- Job: turns a front wheel of a delivery robot about its kingpin. One piece must serve left and right; 20 a year.
- Datum: the kingpin's axis, at the height of the wheel's axis. Sizes in mm.
- Kingpin: 10 in diameter, upright, between two axle flanges whose faces lie 37 above and 22 below. Flanged bushes (12 outside, flange 1) and a 1 mm washer go in at each end.
- Wheel axle: a 12 mm pin, level and square to the robot's length, 15 behind the kingpin. It is clamped over a length of 26; the wheel's mid-plane is 45 outboard.
- Steering arm: a flat plate whose underside is 2 above datum. It has M6 screws 43 and 57 behind the kingpin, and 4 mm pins at 50, 8 to each side.
- Loads: 1,050 N up at the wheel; 210 N backward on it at a kerb.
- Outdoors.

Two crossing bores and a seat for the arm must agree in position, and there are only 20 a year. So I mill it from 6061 bar, in four set-ups.

The body is 26 mm thick and its left and right halves are alike, which makes it fit either side. It is 54.5 mm high. With bush flanges and washers that makes 58.5 mm between flanges 59 mm apart, so 0.5 mm of play remains.

The wheel's load tilts it with 1,050 x 45 = 47 N m. Bushes 11 mm long, with centres 43.5 mm apart, take about 1,090 N each, or 10 MPa. The two 12 mm bores pass each other with 3 mm of metal between.

A tongue 12 mm thick runs back to 66 mm and carries the arm on its top. The kerb's 9.5 N m goes through the two pins, at 590 N each at most, so the M6 screws needn't hold it by friction. The tongue's inner corners are rounded by 5.5 mm.

CAD program (CadQuery, mm):

```python
"""Knuckle."""

import cadquery as cq

WHEEL_D = 200
AXLE_Z = WHEEL_D / 2
BEARING_BORE = 12
TRAIL = 15
BUSH_D = 12
KNUCKLE_HALF, KNUCKLE_Z, KNUCKLE_BACK, TONGUE_END, TONGUE_H = 13, (80.5, 135), 28, 66, 12
ARM_Z = 102
ARM_SCREWS = (43, 57)
ARM_PIN_D = 4
ARM_PINS = [(50, -8), (50, 8)]

KNUCKLE_TOP, KNUCKLE_BOTTOM, TONGUE_TOP = KNUCKLE_Z[1] - AXLE_Z, KNUCKLE_Z[0] - AXLE_Z, ARM_Z - AXLE_Z
KNUCKLE = [(-KNUCKLE_HALF, KNUCKLE_BOTTOM), (KNUCKLE_BACK, KNUCKLE_BOTTOM), (KNUCKLE_BACK, TONGUE_TOP - TONGUE_H), (TONGUE_END, TONGUE_TOP - TONGUE_H), (TONGUE_END, TONGUE_TOP),
           (KNUCKLE_BACK, TONGUE_TOP), (KNUCKLE_BACK, KNUCKLE_TOP - 15), (KNUCKLE_HALF, KNUCKLE_TOP), (-KNUCKLE_HALF, KNUCKLE_TOP)]


def make_knuckle():
    """The same on both sides. The origin lies on the kingpin, at the axle's height."""
    tongue_root = cq.selectors.BoxSelector(
        (KNUCKLE_BACK - 1, -1, TONGUE_TOP - TONGUE_H - 1),
        (KNUCKLE_BACK + 1, 1, TONGUE_TOP + 1),
    )
    part = (
        cq.Workplane("XZ")
        .polyline(KNUCKLE)
        .close()
        .extrude(KNUCKLE_HALF, both=True)
        .edges(tongue_root)
        .fillet(5.5)
    )
    for side in (">Z", "<Z"):
        part = part.faces(side).workplane(origin=(0, 0, 0)).cskHole(BUSH_D, BUSH_D + 1, 90)
    for side in (">Y", "<Y"):
        part = part.faces(side).workplane(origin=(TRAIL, 0, 0)).cskHole(BEARING_BORE, BEARING_BORE + 1, 90)
    return (
        part.faces(">Z")
        .workplane(origin=(0, 0, 0))
        .pushPoints([(x, 0) for x in ARM_SCREWS])
        .hole(6)
        .faces(">Z")
        .workplane(origin=(0, 0, 0))
        .pushPoints(ARM_PINS)
        .hole(ARM_PIN_D)
    )


result = make_knuckle()
```
